In the gearbox of a robot's drive wheel, this double gear passes torque from one stage to the next while turning freely on a fixed 2 mm steel pin. It is driven by a nylon pinion (module 0.5, 12 teeth, shift +0.3) at 13 mm centres, and drives a sintered steel wheel (module 0.6, 43 teeth, shift -0.3, 3.8 mm face) at 16.5 mm. The first reduction must be 12:40 and the second 12:43. The case walls are 9.6 mm apart, with 10.8 mm of radius round the pin. The outer wall has a groove round the pin, 0.5 mm deep and from 2.3 to 3.8 mm in radius, in which what is left of a gate runs clear. The steel wheel lies 0.3 mm from the inner wall; the nylon pinion's teeth run from 4.1 to 9.3 mm from it. The gear turns at about 950 rpm in grease and carries 0.084 N m at stall. Two go into each robot, so 600,000 a year.

Acetal runs well against both nylon and steel, and a moulded gear needs no bush on its pin. At stall the small pinion carries 0.084 / 0.0036 = 23 N. Over the 3.8 mm mesh that is about 34 MPa at the tooth root (23 / (3.8 × 0.6 × 0.3)), roughly half of what acetal yields at.

The 40-tooth wheel has a 3.8 mm face and sits at the outer wall; the 12-tooth pinion fills the other 5.2 mm. Together they are 9 mm long, which leaves 0.3 mm at each wall. The pinion is shifted by +0.3 and the wheel by -0.3 to match their partners at the given centres. The bore is 2.2 mm.

A 2 mm deep recess leaves the wheel a 1.8 mm web, so it cools more evenly and stays rounder. The gate sits on the hub, away from the teeth.

CAD program (build123d, mm):

```python
"""Second gear. z = 0 is the wheel's outer face, 0.3 mm from the case's outer wall; z runs toward the inner wall."""

from functools import cache
from math import acos, cos, degrees, pi, radians, sin, tan
from build123d import *

DRAFT = 0.6
PLAY = 0.2  # running clearance on a diameter
SHIFT = 0.3
BACKLASH = 0.16
GEAR_PIN = 2
HUB_GATE = 3  # the radius at which a cluster gear is gated on its hub
MOTOR_PINION = (0.5, 12)
WHEEL_TRAIN = ((MOTOR_PINION, (0.5, 32)), ((0.5, 12), (0.5, 40)), ((0.6, 12), (0.6, 43)), ((0.8, 12), (0.8, 40)))  # 106:1


def polar(r, angle, at=(0, 0)):
    return at[0] + r * cos(radians(angle)), at[1] + r * sin(radians(angle))


def filled(wire):
    face = Face(wire)
    return Sketch([face if face.normal_at().Z > 0 else -face])


def disc(r, at=(0, 0)):
    return filled(Wire.make_circle(r, Plane((at[0], at[1], 0))))


def discs(r, places):
    return [disc(r, at) for at in places]


def faces_of(sketch):
    return [f for s in sketch for f in faces_of(s)] if isinstance(sketch, (list, tuple)) else list(sketch.faces())


def prism(sketch, a, b, draft=None, on=Plane.XY):
    """Extrusions from level a to level b that narrow on the way; walls up to 3 high have no draft."""
    draft = (DRAFT if abs(b - a) > 3.01 else 0) if draft is None else draft
    base, way, solids = on.offset(a), on.z_dir * (1 if b > a else -1), []
    for face in faces_of(sketch):
        solid = Solid.extrude(face.moved(base.location), way * abs(b - a))
        walls = [f for f in solid.faces() if abs(f.normal_at().dot(way)) < 0.5]
        solids.append(solid.draft(walls, Plane(base.origin, z_dir=way), draft) if draft else solid)
    return solids


def solids_of(things):
    return [s for t in things for s in solids_of(t)] if isinstance(things, (list, tuple)) else list(things.solids())


def put(*things):
    add(solids_of(things))


def take(*things):
    add(solids_of(things), mode=Mode.SUBTRACT)


def pins(d, places, a, b):
    """Plain holes or pins along z."""
    return prism(discs(d / 2, places), a, b, 0)


def teeth(gear, shift):
    """Involute gear of 20 degrees, one tooth on +x."""
    m, z = gear
    base, tip, root = m * z / 2 * cos(radians(20)), m * (z / 2 + 1 + shift), m * (z / 2 - 1.25 + shift)
    involute = lambda r: tan(acos(min(base / r, 1))) - acos(min(base / r, 1))
    half = lambda r: degrees((pi / 2 + 2 * shift * tan(radians(20)) - BACKLASH) / z + involute(m * z / 2) - involute(r))
    start, edges = max(base, root), []
    flank = (start, (start + tip) / 2, tip)
    for k in range(z):
        rise, fall = [polar(r, 360 * k / z - half(r)) for r in flank], [polar(r, 360 * k / z + half(r)) for r in flank[::-1]]
        edges += [Edge.make_three_point_arc(*rise), Edge.make_line(rise[2], fall[0]), Edge.make_three_point_arc(*fall)]
        gap = [fall[2], polar(start, 360 * (k + 1) / z - half(start))]
        if start > root:
            gap[1:1] = [polar(root, 360 * k / z + half(start)), polar(root, 360 * (k + 1) / z - half(start))]
        edges += [Edge.make_line(p, q) for p, q in zip(gap, gap[1:])]
    return filled(Wire(edges))


def web(gear, hub, z0, z1):
    """The recess that leaves a wheel its hub, web and rim."""
    m, z = gear
    return prism(disc(m * (z / 2 - 1.25 - SHIFT) - 1.4) - disc(hub), z0, z1)


def cluster(wheel, small, face, length):
    """A wheel with the next stage's pinion on it."""
    with BuildPart() as part:
        put(prism(teeth(wheel, -SHIFT), 0, face, 0), prism(teeth(small, SHIFT), face, length, 0))
        take(web(wheel, HUB_GATE + 0.6, 0, face - 1.8), pins(GEAR_PIN + PLAY, [(0, 0)], 0, length))
    return part.part


@cache
def make_second_gear():
    return cluster(WHEEL_TRAIN[1][1], WHEEL_TRAIN[2][0], 3.8, 9)


result = make_second_gear()
```
